Design the spring that presses a 1.5 to 16 mm² wire up against a copper roof in a rail terminal, with some 30 N on 10 mm². Lengths run outward from the copper bar's middle, heights from the block's underside.

The roof's underside is at 33.7 and is 5.6 wide. The bar's upright, at 10.5 out, has an eye 1.6 wide and 1.4 high, centred at 23.1. A 3.5 mm post stands at 28.85 out, 19.2 up, in a pocket of 3.35 radius centred at 28.55 out, 19.6 up. Side guides are 8.2 apart. Held open, the spring must leave 5.2 mm under the roof and a 5.4 mm wide path. A latch holds it at 29.1 high, 11.65 to 11.85 out, on both sides of that path; button legs press it beyond about 13 out. A pulled wire adds up to 73 N outward and 90 N downward. It is stored open. 600,000 are needed yearly.

The space suits a looped strip: one leg anchored in the bar, the other swinging up to the roof. Strip 8 mm wide fits the guides. At 0.6 mm thick, 31 N at the latch over a 20 mm lever gives 31 × 20 / 0.48 = 1,290 MPa, so it needs hard 301 strip.

The loop's centre-line radius is 2.7 mm, 4.5 times the thickness, as for every bend. The support leg ends in a toe 1.3 mm wide that hooks into the eye.

The clamping leg ends in an edge 6 mm wide. Beside it run two horns, 6 mm apart, out of the wire's way; they reach the latch and take the button's legs, with tips rounded to 0.2 mm. Two curled ears, 0.9 mm wide, guide the leg between the side walls.

The strip is notched flat, then formed across the grain. Formed to the shape in which the latch holds it, it would press on nothing. The spring gives about 0.25 mm per newton at the latch, 31 × 0.25 = 7.8 mm in all, so the model shows it free, with its legs spread by what that load closes: 11° in the loop, 15° where the clamping leg turns up and 8° in the support leg. Over levers of 17, 11 and 11.3 mm, that gives 3.3 + 2.9 + 1.6 = 7.8 mm. The leg swings on an arc, so with the toe in its eye the free horns stand only some 6.4 mm above the latch; formed a full 7.8 mm higher, they would load the strip about a third more. The free edge thus ends some 0.6 mm under the roof, and a solid 1.5 mm² wire, 1.4 mm thick, presses it down by only some 0.8 mm; it is held more lightly than 10 mm², and its grip must be tested. The first springs must be pressed down to the latch, to check the 31 N and the 5.2 mm there. Relaxation in storage, and the set after a full pull on the wire, must be tested.

The model, in build123d:

```python
"""Clamp spring, drawn free, as it is formed; its sizes are set as the latch holds it open, then the load is taken off.

The origin is the loop's centre, 28.75 out and 19.4 up; x runs outward, sloping 15 degrees down.
"""

from math import cos, radians, sin, tan
from build123d import *

PLAY = 0.1
BAR_T = 1.3
BAR_TOP = 35
ROOF_Z = BAR_TOP - BAR_T
SPRING_T, SPRING_W, LOOP = 0.6, 8, Vector(28.75, 19.4)
BEND_R = 4.5 * SPRING_T  # hard strip takes no sharper peak and no smaller loop
HEEL_ANGLE, TOE_ANGLE, LEG_ANGLE, EAR_ANGLE, TAIL_ANGLE = 23, 27, 2, 46, -40
SOLE_Z, SOLE_L, SHIN_L, RISE_L, TAIL_L = 18.9, 5, 6.1, 1.7, 3.2
TONGUE_ANGLE, FORK_W, EAR_W, WAIST_W, WING_L = 36, 6, 0.9, 4.7, 1.8
OPENING, HORN_X, HORN_R = 5.2, 11.1, 0.2  # cocked, the clamp passes gauge A6
TOE_X = 9.7
TOE_L = 1.8
TOE_W = 1.3
SPRING_TILT = 15  # the spring's own x axis runs between its legs
LOOP_GIVE, RISE_GIVE, SOLE_GIVE = 11, 15, 8  # degrees by which 31 N at the latch swings the legs together, at three bends; the strip is formed without them


def inward(start, angle, length=None, x=None, z=None):
    """The point reached from start, rising at angle toward the bar's middle, after a length or at an x or z."""
    way = Vector(-cos(radians(angle)), sin(radians(angle)))
    return start + way * (length or ((x - start.X) / way.X if x else (z - start.Y) / way.Y))


def on_circle(centre, radius, angle):
    return centre + Vector(radius, 0).rotate(Axis.Z, angle)


def turned(point, pivot, angle):
    return pivot + (point - pivot).rotate(Axis.Z, angle)


def freed(point):
    """A point of the clamping leg, swung up from where the latch holds it to where it is formed."""
    return turned(turned(point, VALLEY, -RISE_GIVE), LOOP, -LOOP_GIVE)


LOOP_START, LOOP_ARC = -90 - HEEL_ANGLE, 180 + HEEL_ANGLE - LEG_ANGLE
HEEL = inward(on_circle(LOOP, BEND_R, LOOP_START), HEEL_ANGLE, z=SOLE_Z)
SOLE = inward(HEEL, 0, SOLE_L)
TOE = inward(SOLE, TOE_ANGLE, x=TOE_X)
VALLEY = inward(on_circle(LOOP, BEND_R, LOOP_START + LOOP_ARC), LEG_ANGLE, SHIN_L)
EAR_ROOT = inward(VALLEY, EAR_ANGLE, RISE_L)
PEAK, KNEE = (inward(EAR_ROOT, EAR_ANGLE, BEND_R * tan(radians(EAR_ANGLE - a) / 2)) for a in (TAIL_ANGLE, TONGUE_ANGLE))
BITE = inward(inward(KNEE, TONGUE_ANGLE + 90, SPRING_T / 2), TONGUE_ANGLE, z=ROOF_Z - OPENING)
EDGE = inward(BITE, TONGUE_ANGLE - 90, SPRING_T / 2)
WRIST = inward(EDGE, TONGUE_ANGLE, PLAY + BEND_R * tan(radians(TONGUE_ANGLE) / 2))
EAR, TONGUE = [PEAK, inward(PEAK, TAIL_ANGLE, TAIL_L)], [KNEE, WRIST, inward(WRIST, 0, x=HORN_X)]
WAIST_ROOT, WAIST_END = inward(EAR_ROOT, EAR_ANGLE, -SPRING_T), inward(EDGE, TONGUE_ANGLE, -WING_L)
SPRING_SEAT = Pos(LOOP.X, 0, LOOP.Y) * Rot(Y=SPRING_TILT)
LATCH_Z = WRIST.Y + SPRING_T / 2
FREE_TOE, FREE_EDGE, FREE_HORN = turned(TOE, HEEL, SOLE_GIVE), freed(EDGE), freed(Vector(HORN_X, LATCH_Z))


def strip(line, thickness, width, y=0):
    """Strip metal bent along a centre line."""
    with BuildPart() as bent:
        with BuildSketch(Plane.XZ.offset(-y - width / 2)):
            trace(line, thickness)
        extrude(amount=width)
    return bent.part


def spring_line(end):
    """From the toe of the support leg, round the post, to the end of the tongue or of an ear."""
    with BuildLine() as line:
        FilletPolyline(FREE_TOE, turned(SOLE, HEEL, SOLE_GIVE), HEEL, on_circle(LOOP, BEND_R, LOOP_START), radius=BEND_R)
        loop = CenterArc(LOOP, BEND_R, LOOP_START, LOOP_ARC - LOOP_GIVE)
        FilletPolyline(loop @ 1, *[freed(point) for point in (VALLEY, *end)], radius=BEND_R)
    return line.wire()


with BuildLine() as waist:
    FilletPolyline(*[freed(point) for point in (WAIST_ROOT, KNEE, WAIST_END)], radius=BEND_R)
with BuildPart() as spring, Locations(SPRING_SEAT.inverse()):
    add(strip(spring_line(TONGUE), SPRING_T, SPRING_W))
    tip = SPRING_SEAT.inverse() * Pos(FREE_HORN.X, 0, FREE_HORN.Y)
    fillet(spring.edges().sort_by_distance(tip.position)[0], HORN_R)  # slides under the button's legs
    with Locations(Pos(FREE_EDGE.X, 0, FREE_EDGE.Y) * Rot(Y=TONGUE_ANGLE + RISE_GIVE + LOOP_GIVE)):  # the edge spans the wire's way; two horns run beside it
        Box(6, FORK_W, 6, align=(Align.MAX, Align.CENTER, Align.CENTER), mode=Mode.SUBTRACT)
    for side in -1, 1:
        add(strip(waist.wire(), 2 * SPRING_T, SPRING_W, side * (SPRING_W + WAIST_W) / 2), mode=Mode.SUBTRACT)
        add(strip(spring_line(EAR), SPRING_T, EAR_W, side * (SPRING_W - EAR_W) / 2))  # guides the leg between the side guides
        with Locations(Pos(FREE_TOE.X, side * (SPRING_W + TOE_W) / 2, FREE_TOE.Y) * Rot(Y=TOE_ANGLE - SOLE_GIVE)):
            Box(2 * TOE_L, SPRING_W, 2, mode=Mode.SUBTRACT)

result = spring.part
```
